- Couples a servo's horn to the small belt pulley that drives a robot hand's wrist, and serves as that pulley's flange.
- Datum: the horn's face, z toward the pulley.
- Horn: 20.5 across, four M2 threads on a 16 circle, 3.9 deep.
- Pulley: its toothed part begins at z = 8.1. From there a 10 mm square key, 6.8 long, with a 0.5 radius at its root, points back at the horn. It will be bedded in epoxy.
- Room: a bore of 21.3 up to z = 1, then 22.9.
- Load: 1.9 N m at stall, both ways, and about 65 N of the belt's side pull. The pulley's far end has its own bearing.
- 200 hands a year, one in each.

Only 8.1 mm lie between horn and teeth, and both the key and the screws need most of it, so they sit beside each other. The square's corners point between the screws, and its flats face them.

The part is a PLA cylinder as wide as the horn, printed solid on the horn's face, so the torque runs within the layers. The socket is 10.1 square and 7 deep: 0.05 a side for epoxy, and a 1.1 floor. A recess 16 across and 0.6 deep clears the radius at the key's root.

Four M2x8 screws clamp 5.5 mm of plastic and reach 2.5 into the horn. At stall the torque puts 1900 / (4 × 8) = 59 N on each, and the side pull up to 65 / 4 = 16 N more: 75 N, about 7 MPa on the hole's wall, which PLA bears. Their 4.5 counterbores are open to the rim, because a closed one would leave no wall outside the head. Toward the socket 0.7 remains.

The part in CadQuery (millimetres):

```python
"""Pulley carrier."""

from math import sqrt
import cadquery as cq

FIT = 0.2  # play between printed faces
BOND = 0.1  # play across a glued seat
M2_HOLE = 2.4
M2_COUNTERBORE = 4.5  # for ISO 4762
BIG_HORN_D = 20.5
BIG_PCD = 16
BIG_HORN_X = -12.5
BELT_X = -23.8
PULLEY_W = 6.4
DRIVE_SQUARE = 10
SQUARE_L = 6.8
ROOT_RECESS = (16, 0.6)
CARRIER_T = 5.5

CARRIER_L = BIG_HORN_X - (BELT_X + PULLEY_W / 2)


def make_pulley_carrier():
    top = cq.Workplane("XY", origin=(0, 0, CARRIER_L))
    # standing on a corner
    square = top.polygon(4, (DRIVE_SQUARE + BOND) * sqrt(2)).extrude(-(SQUARE_L + FIT))
    recess = top.circle(ROOT_RECESS[0] / 2).extrude(-ROOT_RECESS[1])
    # the heads' counterbores are open to the rim
    counterbores = (
        cq.Workplane("XY", origin=(0, 0, CARRIER_T))
        .polarArray(BIG_HORN_D / 2, 45, 360, 4)
        .slot2D(BIG_HORN_D - BIG_PCD + M2_COUNTERBORE, M2_COUNTERBORE)
        .extrude(CARRIER_L - CARRIER_T)
    )
    holes = (
        cq.Workplane("XY")
        .polarArray(BIG_PCD / 2, 45, 360, 4)
        .circle(M2_HOLE / 2)
        .extrude(CARRIER_L)
    )
    return (
        cq.Workplane("XY")
        .circle(BIG_HORN_D / 2)
        .extrude(CARRIER_L)
        .cut(square)
        .cut(recess)
        .cut(counterbores)
        .cut(holes)
    )


result = make_pulley_carrier()
```
